A propeller on the port wing of a model airplane is clamped on its motor's M5 x 0.8 stud, which stands 6.5 mm out of the hub's front face; the hub is 14 mm across with a 5.1 mm bore. The propeller turns anticlockwise seen from the front, at up to 12,000 rpm with 0.12 N m, and must not work loose. Depot staff change propellers often and carry a 1.8 mm steel pin for the job, renters' hands and wet grass come near the front end, and the yearly need is 3,000.

Drag holds the propeller back against its shaft, which for this sense of rotation means clockwise seen from the front. A right-hand thread is tightened by that.

I turn the nut from aluminium bar: it is light, does not rust, and its thread outlasts one in plastic over many changes. It is 9.5 mm across and 17 mm long. The first 6 mm are straight, then it curves to a 2.4 mm tip, so nothing sharp faces a hand.

The thread is 7.8 mm deep, so the 6.5 mm of stud never bottoms and the nut always clamps the hub. A 4.2 mm core hole runs on behind it for the tap.

The 2 mm cross hole sits 12.6 mm up, in solid metal about 1.3 mm beyond the end of the bore, and takes the pin for tightening.

CAD program (CadQuery, mm):

```python
"""Port spinner nut."""

import math
import cadquery as cq

SHAFT_D = 5
NUT_D, NUT_LENGTH, NUT_STRAIGHT, NUT_TIP, NUT_THREAD, NUT_CORE, NUT_DRILLED, NUT_HOLE_D, NUT_HOLE_Z = 9.5, 17, 6, 2.4, 7.8, 4.2, 9.5, 2, 12.6


def tan(angle):
    return math.tan(math.radians(angle))


r, core = NUT_D / 2, NUT_CORE / 2
nut = (
    cq.Workplane("XZ")
    .moveTo(NUT_TIP / 2, NUT_LENGTH)
    .lineTo(0, NUT_LENGTH)
    .lineTo(0, NUT_DRILLED + core / tan(70))
    .lineTo(core, NUT_DRILLED)
    .lineTo(core, NUT_THREAD)
    .lineTo(SHAFT_D / 2, NUT_THREAD)
    .lineTo(SHAFT_D / 2, 0)
    .lineTo(r, 0)
    .lineTo(r, NUT_STRAIGHT)
    .tangentArcPoint((NUT_TIP / 2, NUT_LENGTH), relative=False)
    .close()
    .revolve(360, (0, 0, 0), (0, 1, 0))
)
tommy_hole = (
    cq.Workplane("XZ", origin=(0, 0, NUT_HOLE_Z))
    .circle(NUT_HOLE_D / 2)
    .extrude(NUT_D / 2, both=True)
)
nut = nut.cut(tommy_hole)  # for a tommy bar

result = nut
```
